Select the drive motor for a steering servo, and define its body. The servo must stall at 0.88 N m and turn 60° in 0.25 s on 7.4 V, through a 237:1 train that passes on about 66% of the torque.

Datum: the mounting face, with the motor hanging below it.

- Mounting: a locating recess 4.55 mm across and 0.95 mm deep, and two M2 screws 5.5 mm either side of the axis that reach 2.5 mm in.
- Pocket: 17.4 mm across, in aluminium that takes the heat.
- Circuit board: from 18.3 to 19.1 mm below the datum, with insulating film from 18.1 mm. It has a central hole of 4.1 mm, which the motor must centre, and solder holes of 1.7 mm at 5.8 mm either side, in line with the screws.
- Output shaft: 1.5 mm.
- 100,000 a year.

The train asks for 0.88 / (237 x 0.66) = 5.6 mN m at stall and about 9,500 rpm. A brushed motor rated at 6 mN m and 12,000 rpm covers both. At this volume it is bought, with its body to these sizes.

The steel can is 17 mm across, which leaves 0.2 mm of air to the pocket all round, and 18 mm long, 0.1 mm short of the film. Its front edge is rounded by 0.7 mm.

A 4.5 mm pilot, 0.8 mm high, centres the motor in the recess, so the two M2 screws only clamp. Their holes are 3 mm deep.

At the back a 4.0 mm boss stands 0.8 mm proud; its last 0.5 mm enters the board's hole and centres it. Two tags, 1.4 x 0.3 mm, pass through the solder holes and stand 1.1 mm beyond the board, enough for a joint without extra wires.

CAD program (FreeCAD, mm):

```python
"""Motor. Can, magnets and end bell; the front face is on z = 0."""

import FreeCAD as App
import Part
from FreeCAD import Vector

MOTOR_SHAFT_D = 1.5
MOTOR_D, MOTOR_L, MOTOR_BOSS_D, MOTOR_BOSS_H = 17.0, 18.0, 4.0, 0.8
MOTOR_PILOT_D = 4.5  # the front boss, which centres the motor in the locating recess
MOTOR_SCREW_Y = 5.5
MOTOR_TAG_Y = 5.8
MOTOR_TAG_L = 2.2
MOTOR_SCREW_D = 2.0

can = Part.makeCylinder(MOTOR_D / 2, MOTOR_L, Vector(0, 0, -MOTOR_L))
can = can.makeFillet(0.7, [e for e in can.Edges if e.CenterOfMass.z > -0.01])

pilot = Part.makeCylinder(MOTOR_PILOT_D / 2, MOTOR_BOSS_H)
boss = Part.makeCylinder(MOTOR_BOSS_D / 2, MOTOR_BOSS_H, Vector(0, 0, -MOTOR_L - MOTOR_BOSS_H))
tags = [
    Part.makeBox(1.4, 0.3, MOTOR_TAG_L, Vector(-0.7, y - 0.15, -MOTOR_L - MOTOR_TAG_L))
    for y in (MOTOR_TAG_Y, -MOTOR_TAG_Y)
]
can = can.multiFuse([pilot, boss] + tags).removeSplitter()

cavity = Part.makeCylinder(11.6 / 2, MOTOR_L - 5.2, Vector(0, 0, 2.0 - MOTOR_L))
bore = Part.makeCylinder((MOTOR_SHAFT_D + 0.04) / 2, MOTOR_L + MOTOR_BOSS_H, Vector(0, 0, -MOTOR_L))
screws = [
    Part.makeCylinder(MOTOR_SCREW_D / 2, 3.0, Vector(0, y, -3.0))
    for y in (MOTOR_SCREW_Y, -MOTOR_SCREW_Y)
]
for tool in [cavity, bore] + screws:
    can = can.cut(tool)

result = can.removeSplitter()
Part.show(result)
```
